Design the fixed vertical tail surface of a 2 m electric glider.

- Datum: y aft from the nose, z up from the ground, x from the centre plane.
- Stands on the tail boom, about 32 wide here. The boom's top is a ramp from (y 920, z 66) to (1005, 54.5), with solid foam down to z 35 between y 950 and 1005.
- Behind the ramp the removable tailplane slides in from aft. Its centre block fills y 1005 to 1055 up to z 67.5, and a notch 27 wide ahead of that block passes round the foot of this part.
- Carries the rudder on a hinge line on its right-hand skin, at y 1060 from z 78 to 230; 25° each way.
- On the left skin near y 998, z 78, it holds a guide plate 2 mm thick for the rudder's wire.
- Side area with rudder: at least 0.024 m².
- Load: 8 N sideways in a dive, about 90 above the root.
- 3,000 a year, outdoors.

The load is small and the shape is an aerofoil, so this is a single bead-foam moulding parted on its chord plane. It tapers from about 24 thick at the foot to 4 at the tip, z 290. With the rudder that gives about 0.027 m².

The foot is cut to the boom's ramp and glued there. The side load makes 8 N x 90 = 0.72 N m. Over some 74 x 19 mm of glued foot that is under 0.2 MPa. A tongue 6 thick and 44 long reaches down to z 42 and sets the fin upright while the glue cures.

Behind the ramp the underside steps up to z 67.5, which leaves the tailplane free to slide out. The foot's 24 mm fits the 27 mm notch.

The rear edge has a flat land for hinge tape and leans away at 14° behind it, so the rudder can swing toward the hidden side. A slot in the left skin takes the wire's guide.

The model, in CadQuery:

```python
"""Fin."""

import math
import cadquery as cq

FIN = [(50, 926, 1101, 0, 0, 24), (66, 935, 1100, 0, 0, 22), (86, 943, 1100, 0, 0, 16), (160, 956, 1095, 0, 0, 14), (226, 983, 1091, 0, 0, 12),
       (262, 1012, 1088, 0, 0, 9), (282, 1040, 1086, 0, 0, 6), (290, 1064, 1082, 0, 0, 4)]
TRAILING_EDGE = 3  # the thinnest edge that beads fill
TAIL_PAD_LENGTH, TAIL_PAD_HEIGHT, TAIL_PAD_AT = 50, 13, (0, 1030, 54.5)
SEAT_Y, SEAT_END = TAIL_PAD_AT[1] - TAIL_PAD_LENGTH / 2, TAIL_PAD_AT[1] + TAIL_PAD_LENGTH / 2
SEAT_Z, SEAT_TOP = TAIL_PAD_AT[2], TAIL_PAD_AT[2] + TAIL_PAD_HEIGHT
FIN_RAMP = (920, 66)
FIN_TONGUE, FIN_TONGUE_AT = (6, 44, 22), (0, 978, 42)
HINGE_START, HINGE_END, HINGE_UP, HINGE_SLOPE = (-4, 1060, 78), (-3.5, 1060, 230), (-1, 0, 0), 4
HINGE_GAP = 0.6
HINGE_LAND = 1.5
END_GAP = 2
FIXED_BEVEL = 14
TAPE_LAND = 10
FIN_GUIDE, FIN_GUIDE_OFFSET = (21, 7, 2), 7
FIN_GUIDE_PLACE = (18.427, 998.334, 78.355)  # on the rudder's sleeve
FIN_GUIDE_RISE = math.radians(9.976)  # the sleeve's climb there


def stations(rows, count):
    """Rows at even steps, on curves that pass through the given ones without overshoot."""
    steps = [math.dist(a[:5], b[:5]) ** 0.8 for a, b in zip(rows, rows[1:])]
    rates = [[(v - u) / h for u, v in zip(a, b)] for a, b, h in zip(rows, rows[1:], steps)]
    slopes = [rates[0], *([2 * p * q / (p + q) if p * q > 0 else 0 for p, q in zip(a, b)] for a, b in zip(rates, rates[1:])), rates[-1]]
    out = []
    for i in range(count):
        s, k = i * sum(steps) / (count - 1), 0
        while k < len(steps) - 1 and s > steps[k]:
            s, k = s - steps[k], k + 1
        t, h = s / steps[k], steps[k]
        out.append([(1 + 2 * t) * (1 - t) ** 2 * a + t * (1 - t) ** 2 * h * p + t * t * (3 - 2 * t) * b + t * t * (t - 1) * h * q
                    for a, b, p, q in zip(rows[k], rows[k + 1], slopes[k], slopes[k + 1])])
    return out


def foil_point(rib, s, side):
    """A point of an upright four-digit aerofoil at the fraction s of the chord; side 1 is toward -x."""
    z, nose_y, tail_y, nose_x, tail_x, thick = rib
    half = 5 * thick * (0.2969 * s ** 0.5 - 0.126 * s - 0.3516 * s ** 2 + 0.2843 * s ** 3 - 0.1036 * s ** 4) + TRAILING_EDGE / 2 * s * s
    mean = nose_x + (tail_x - nose_x) * s
    return cq.Vector(-mean - side * half, nose_y + (tail_y - nose_y) * s, z)


def foil(rib):
    points = [foil_point(rib, (k / 9) ** 2, math.copysign(1, k)) for k in range(-9, 10)]
    return cq.Wire.assembleEdges([cq.Edge.makeSpline(points, parameters=list(range(19))), cq.Edge.makeLine(points[-1], points[0])])


def fin_skin():
    return cq.Solid.makeLoft([foil(rib) for rib in stations(FIN, 24)])


def skin_frame():
    """x along the hinge line, y aft along the top skin of the surface."""
    axis, up = (cq.Vector(*HINGE_END) - cq.Vector(*HINGE_START)).normalized(), cq.Vector(*HINGE_UP)
    level = cq.Plane(origin=HINGE_START, xDir=axis, normal=up - axis * up.dot(axis))
    return cq.Location(level) * cq.Location((0, 0, 0), (1, 0, 0), -HINGE_SLOPE)


def hinge_cutout():
    """What a panel gives up to its control surface: the bevel, the end gaps and the land for the tape."""
    bevel = (30 - HINGE_LAND) * math.tan(math.radians(FIXED_BEVEL))
    cutout = (
        cq.Workplane("YZ", origin=(-END_GAP, 0, 0))
        .polyline([(-TAPE_LAND, 10), (-TAPE_LAND, 0), (-HINGE_GAP, 0), (-HINGE_GAP, -HINGE_LAND), (-HINGE_GAP - bevel, -30), (80, -30), (80, 10)])
        .close()
        .extrude(math.dist(HINGE_START, HINGE_END) + 2 * END_GAP)
    )
    return cq.Workplane(obj=cutout.val().moved(skin_frame()))


def guide_slot(grow=0.05):
    """Square to the sleeve, with x toward the foam."""
    width, length, height = FIN_GUIDE
    plane = cq.Plane(origin=FIN_GUIDE_PLACE, xDir=(-1, 0, 0), normal=(0, math.cos(FIN_GUIDE_RISE), math.sin(FIN_GUIDE_RISE)))
    return (
        cq.Workplane(plane)
        .center(FIN_GUIDE_OFFSET, 0)
        .box(width + 2 * grow, length + 2 * grow, height + 2 * grow)
    )


seat = (
    cq.Workplane("YZ")
    .polyline([FIN_RAMP, (SEAT_Y, SEAT_Z), (SEAT_Y, SEAT_TOP), (SEAT_END, SEAT_TOP), (SEAT_END + 2, HINGE_START[2]),
               (1120, HINGE_START[2]), (1120, 30), (FIN_RAMP[0], 30)])
    .close()
    .extrude(30, both=True)
)
tongue = (
    cq.Workplane("XY")
    .box(*FIN_TONGUE, centered=(True, True, False))
    .translate(FIN_TONGUE_AT)
)

fin = (
    cq.Workplane(obj=fin_skin())
    .cut(seat)
    .union(tongue)
    .cut(hinge_cutout())
    .cut(guide_slot())
)

result = fin
```
